- Purpose: keeps two parallel robot links from spinning about their own length.
- Datum: midway between the links.
- Each end pivots on an M2 screw; the screws are parallel and nominally 59.7 mm apart.
- Each link has a slot 6 mm wide and 40 mm long, open right through. The brace enters along its own length through one of them.
- Springs seat the links on ball joints. The brace must never hold them off, though screw spacing varies by a few tenths of a millimetre.
- The links swing 37° to each side, and the brace follows.
- Load: about 3 N mm of twist from joint friction.
- The brace is lifted with the links, so keep it light.
- Needed: 60 a year, for indoor use.

The slot settles the thickness: 5.7 mm in 6 mm leaves 0.15 mm a side. The bar slides in and pivots freely, yet the slot's walls stop a link from rolling far. The width is 9 mm, which leaves 3.3 mm of plastic beside each hole.

The holes are 2.4 mm wide and 3.0 mm long, centred 59.7 mm apart. An M2 screw can therefore move 0.5 mm either way along the bar, so the springs, not the brace, decide how the joints seat.

Friction loads are tiny, so ABS is enough, and it is light. The bar is printed flat with its holes upright. Between the solid ends is a closed cell 51 mm long, with 0.9 mm side walls and 0.6 mm skins. The rounded ends make it 69 mm long overall.

CAD program (CadQuery, mm):

```python
"""Cross brace."""

import cadquery as cq

BALL_SPAN = 60
M2_CLEAR = 2.4
LEAD_IN = 0.4  # chamfer round the outside of both flat faces; the holes' mouths stay sharp
WALL = 0.9
SKIN = 0.6
CUP_PLAY = 0.3
BRACE_W, BRACE_T = 9, 5.7
BRACE_FLOAT = 0.6  # its holes are this much longer than wide, so that the springs seat the ball joints whatever the prints' sizes

brace = (
    cq.Workplane("XY")
    .slot2D(BALL_SPAN + BRACE_W, BRACE_W)
    .extrude(BRACE_T / 2, both=True)
    .faces("|Z")
    .edges()
    .chamfer(LEAD_IN)
)
holes = (
    cq.Workplane("XY")
    .rarray(BALL_SPAN - CUP_PLAY, 1, 2, 1)
    .slot2D(BRACE_FLOAT + M2_CLEAR, M2_CLEAR)
    .extrude(BRACE_T, both=True)
)
cavity = cq.Workplane("XY").box(BALL_SPAN - BRACE_W, BRACE_W - 2 * WALL, BRACE_T - 2 * SKIN)

result = brace.cut(holes).cut(cavity)
```
